When a drill breaks through or runs close to a wall, the front of its chuck may rub on the work at 3,000 rpm, and this cover has to take the rubbing without turning the gripping sleeve behind it. In mm rearward from the closed jaw tips, it runs on a 20.5 diameter nose between a snap ring (16.8 to 17.6, 22.4 across) and a plastic bearing ring whose face is at 18.5, must leave spanner flats free up to 12.7, must cover the gap up to the sleeve's front edge at 26.2, and must keep the sleeve from sliding off forward without pressing on it. The sleeve's front face is slotted out to radius 17.6 and rounds back from there, by 0.3 at radius 18.6. Parts turning with the sleeve reach radius 17.2 from 25.2 rearward; the yearly need is 200,000.

To keep turning force away from the sleeve, the cover must spin freely on the nose between its two stops. It is drawn from 0.8 mm DC01 in one thickness, then blackened. Steel stands rubbing on masonry, and the shape is a simple cup.

The 20.7 mm bore has 0.1 mm play all round on the nose. The floor lies from 17.7 to 18.5, which leaves 0.1 mm to the snap ring. It is set back 2.1 mm behind the front edge at 15.6, so the snap ring sits in a dish and cannot catch on the work. The spanner flats stay clear by 2.9 mm.

From the front edge a 22° cone widens to 37.2 mm across, so work slides off it. The rim ends at 26.0, 0.2 mm short of the sleeve, and keeps it from sliding off. A sleeve that has slid forward touches the rim, but too lightly to be turned by it. Its inner radius of 17.8 mm clears the parts turning inside by 0.6 mm.

The part in CadQuery (millimetres):

```python
"""Shield."""

from math import radians, tan
import cadquery as cq

NOSE_R = 10.25
SHIELD_R, SHIELD_Z, SHIELD_TOP_Z = 18.6, 15.6, 26
CONE_Z, CONE_ANGLE = 24.5, 22
DISH_R, DISH_Z = 12.4, 17.7
SHIELD_T = 0.8
PLAY = 0.1


def bent_line(sketch, points):
    """Draw straight runs joined by tangent bends, from the first point on."""
    sketch = sketch.lineTo(points[1].x, points[1].y)
    for bend_end, run_end in zip(points[2::2], points[3::2]):
        sketch = sketch.tangentArcPoint(bend_end, relative=False).lineTo(run_end.x, run_end.y)
    return sketch


def sheet_section(corners, radii, thickness):
    """The section of a sheet that lies to the left of a line with rounded corners."""
    points = [cq.Vector(x, z) for x, z in corners]
    directions = [(q - p).normalized() for p, q in zip(points, points[1:])]

    # Start and end of each straight run
    line = [points[0]]
    for corner, d0, d1, radius in zip(points[1:], directions, directions[1:], radii):
        setback = radius * tan(d0.getAngle(d1) / 2)
        line += [corner - d0 * setback, corner + d1 * setback]
    line.append(points[-1])

    # The other face of the sheet, drawn back to the start
    back = [p + cq.Vector(-directions[i // 2].y, directions[i // 2].x) * thickness
            for i, p in enumerate(line)][::-1]

    section = bent_line(cq.Workplane("XZ").moveTo(line[0].x, line[0].y), line)
    section = bent_line(section.lineTo(back[0].x, back[0].y), back)
    return section.close()


SHIELD_LINE = [(NOSE_R + PLAY, DISH_Z), (DISH_R, DISH_Z), (DISH_R + 0.3, SHIELD_Z),
               (SHIELD_R - (CONE_Z - SHIELD_Z) * tan(radians(CONE_ANGLE)), SHIELD_Z), (SHIELD_R, CONE_Z), (SHIELD_R, SHIELD_TOP_Z)]
SHIELD_BENDS = [0.6, 1.4, 1.4, 4]

result = sheet_section(SHIELD_LINE, SHIELD_BENDS, SHIELD_T).revolve(360, (0, 0, 0), (0, 1, 0))
```
